Inside a server power supply, air that a fan has blown out must not run back beside it. Design the piece that shuts the wider gap, next to the fan's intake flange.

Datum: the corner where the fan's flat side meets the case floor. The case wall is 9.25 mm from the fan's side, but only 8.45 mm between heights of 19 and 27 mm, where a seam steps in. The roof is 38.65 mm up. Along the air's path, 8 mm is free back from the intake face; the flange fills the first 3 mm.

Leads must pass through: two of 2 mm diameter against the fan's side, at heights of 10.2 and 24.2 mm, and six of 1.3 mm together in the datum corner. The fan builds up 250 Pa at most, and the air reaches about 55 °C. The piece must not feed a flame. Yearly need: 60,000.

The wall is stepped and leads pass through, so a soft piece seals better than a rigid one. Flame-retardant foam, cut from sheet on a steel-rule die, needs no mould.

The pressure pushes with only 250 Pa × 9.25 × 38.65 mm² = 0.09 N, so adhesive on the fan's side is enough to hold it.

The piece is 9.55 mm wide, 0.3 mm more than the gap, so it presses on the wall; at the seam it is squeezed by 1.1 mm. It stands the full 38.65 mm from floor to roof and is 6 mm thick, within the free 8 mm.

Notches open toward the fan, so the leads are laid in from the side and not threaded. Two are 3 × 3 mm, for the 2 mm leads. The one in the corner is 5.2 × 3 mm and takes the six thin leads in two layers of three.

CAD program (FreeCAD, mm):

```python
"""Fan baffle. Flame-retardant foam that shuts the way back in the wider gap beside the fan and holds the leads in its notches.

x runs from the fan toward the case wall, y up from the floor, z toward the fan's intake face, which is at z = 6.
The origin is at the middle of the case's width, on its underside; the datum corner lies at x = 17.2, y = 0.8.
"""

import FreeCAD as App
import Part
from FreeCAD import Vector

WIDTH = 54.5
HEIGHT = 40.25
T = 0.8
SIDE = WIDTH / 2
INNER, UNDER = SIDE - T, HEIGHT - T
FAN = 40
FAN_Y = -2.8
BAFFLE_T = 6
BAFFLE_GRIP = 0.3
BAFFLE_NOTCH = 3
INLET_AT = (12.7, 18)
INLET_PINS = [(INLET_AT[0] + 2, INLET_AT[1] + s * 7) for s in (-1, 1)]
WIRE = 1.3


def notch(x, y, width, height):
    box = Part.makeBox(width, height, BAFFLE_T, Vector(x - width / 2, y - height / 2, 0))
    upright = [e for e in box.Edges if e.BoundBox.ZLength > BAFFLE_T / 2]
    return box.makeFillet(1, upright)


fan = FAN_Y + FAN / 2
pin_notches = [notch(fan, z, 2 * BAFFLE_NOTCH, BAFFLE_NOTCH) for _, z in INLET_PINS]
corner_notch = notch(fan, T, 8 * WIRE, 2 * BAFFLE_NOTCH)
baffle = Part.makeBox(INNER + BAFFLE_GRIP - fan, UNDER - T, BAFFLE_T, Vector(fan, T, 0))
for tool in pin_notches + [corner_notch]:
    baffle = baffle.cut(tool)

result = baffle
Part.show(result)
```
